- What it does: closes a slot in the steel ceiling of an incubator chamber, keeping damp air out of the electrical bay above. The wiring there should not show through.
- Slot: 100 × 30 mm overall with round ends, in 2 mm sheet. Datum: the slot's centre, on the sheet's upper face.
- The pane goes on from above. Along one long side a duct's flange begins 24 mm from the slot's axis; along the other a power supply begins 27 mm from it, 8 mm up.
- No load except wiping from below with a damp cloth.
- Chamber air to 65 °C; a cut-out acts at 75 °C.
- Two per machine, 800 a year.

The wiring must not show through, so the sheet is opal. Polycarbonate softens far above the 75 °C at which the cut-out acts, and it does not shatter if something knocks it.

The pane follows the slot's shape with a 7 mm lap all round: 114 × 44 mm with round ends. That gives a continuous band for adhesive, which both holds and seals it, with no screw holes to leak. A lap over 9 mm would run onto the duct's flange; 7 mm leaves 2 mm of clearance there.

At 2 mm the pane is stiff enough over a 30 mm span for wiping, and it stays well below the power supply. It is routed from flat sheet on a CNC machine, so 800 a year need no tool of their own. It must not be laser cut: polycarbonate of this thickness chars and yellows at the edge and gives off harmful fumes. Both faces and both ends are alike, and it cannot be fitted the wrong way round.

The part in OpenSCAD (millimetres):

```openscad
// Ceiling pane.

$fn = 96;

SHEET = 2;
PANE = [100, 30];

module slot_overall(length, height) {
    hull()
        for (side = [-1, 1])
            translate([side * (length - height) / 2, 0])
                circle(d = height);
}

module pane() {
    linear_extrude(SHEET)
        slot_overall(PANE[0] + 14, PANE[1] + 14);
}

pane();
```
